Machinists bore this gripping jaw to suit each job, so it is used up and replaced; a chuck carries three at 120°, which makes 4,500 a year with new chucks. It sits on a sliding jaw with 1.5 mm x 60° serrations, held by two M12 x 35 cap screws 30 mm apart, their midpoint 80.5 mm from the chuck's axis at mid-stroke and a serration groove on each screw's axis; a nut's neck, 15.96 mm wide, stands 3.4 above the joint, and its thread runs down to 23.6 below. Work is 30 to 220 mm in diameter, gripped with 36 kN a jaw; the jaw closes 2.2 mm from mid-stroke, can be reset one tooth inward, must stay within 60 mm of the joint, and turns at 4,000 rpm.

It has to be cut by the user's own lathe tools, so it is C45, milled from flat bar and left soft.

The block is 110 x 40 x 42 mm. Its nose lies 15.5 mm from the axis at mid-stroke, so reset one tooth inward and fully closed the jaws reach 24 mm, below the smallest work. The nose narrows to 18 mm with flanks parallel to the neighbouring jaws', so the three close without touching. The outer end lies at radius 125.5, which leaves 15.5 mm of wall behind a step bored for 220 mm work.

The screw heads sink 29 mm, to seats 13 mm above the joint. The heads end 25 mm up, 17 mm below the jaw's face, so steps up to 16 mm deep can be bored over them with 1 mm between the tool and the hard screws. The screws then reach 22 mm below the joint, within the nut's thread.

A 16 mm slot, 4.5 deep, fits over the nut's neck and takes side force. The teeth run straight across the whole underside, so one cutter pass makes each groove.

The part in build123d (millimetres):

```python
"""Soft top jaw."""

from math import radians, tan
from build123d import *

EDGE = 0.5  # small chamfers
WAY_W = 40
TOOTH_PITCH, TOOTH_ANGLE, TOOTH_DEPTH = 1.5, 60, 1.1
TOOTH_SLOPE = tan(radians(TOOTH_ANGLE / 2))
KEY_W = 16
JAW_SCREW_PITCH = 30
JAW_L, JAW_W, JAW_H, JAW_SLOT_H = 110, 40, 42, 4.5
NOSE_W = 18
NOSE_ANGLE = 30
NOSE_L = (JAW_W - NOSE_W) / 2 * tan(radians(NOSE_ANGLE))
NUT_X = 65  # from the nose to midway between the screws
NUT_HOLES = (-JAW_SCREW_PITCH / 2, JAW_SCREW_PITCH / 2)
JAW_HOLE, JAW_CBORE, JAW_SINK = 13, 19, 29
JAW_GROOVES = [(NUT_X + TOOTH_PITCH / 2) % TOOTH_PITCH + TOOTH_PITCH * i for i in range(int(JAW_L / TOOTH_PITCH))]
UP = (Align.CENTER, Align.CENTER, Align.MIN)


def serration(grooves, z, way):
    """V-grooves across a jaw's face at height z, sunk up (1) or down (-1)."""
    half = TOOTH_DEPTH * TOOTH_SLOPE
    with BuildPart() as vees:
        with BuildSketch(Plane.XZ):
            with Locations([(x, z) for x in grooves]):
                Polygon((-way * half, 0), (way * half, 0), (0, way * TOOTH_DEPTH), align=None)
        extrude(amount=WAY_W, both=True)
    return vees.part


with BuildPart() as jaw:
    with BuildSketch():
        Polygon((0, -NOSE_W / 2), (NOSE_L, -JAW_W / 2), (JAW_L, -JAW_W / 2),
                (JAW_L, JAW_W / 2), (NOSE_L, JAW_W / 2), (0, NOSE_W / 2), align=None)
    extrude(amount=JAW_H)
    chamfer(jaw.edges().group_by(Axis.Z)[-1], EDGE)
    Box(2 * JAW_L, KEY_W, JAW_SLOT_H, align=UP, mode=Mode.SUBTRACT)
    with Locations([(NUT_X + x, 0, JAW_H) for x in NUT_HOLES]):
        CounterBoreHole(JAW_HOLE / 2, JAW_CBORE / 2, JAW_SINK)
        CounterSinkHole(JAW_CBORE / 2, JAW_CBORE / 2 + EDGE, JAW_SINK, 90)
    add(serration(JAW_GROOVES, 0, 1), mode=Mode.SUBTRACT)

result = jaw.part
```
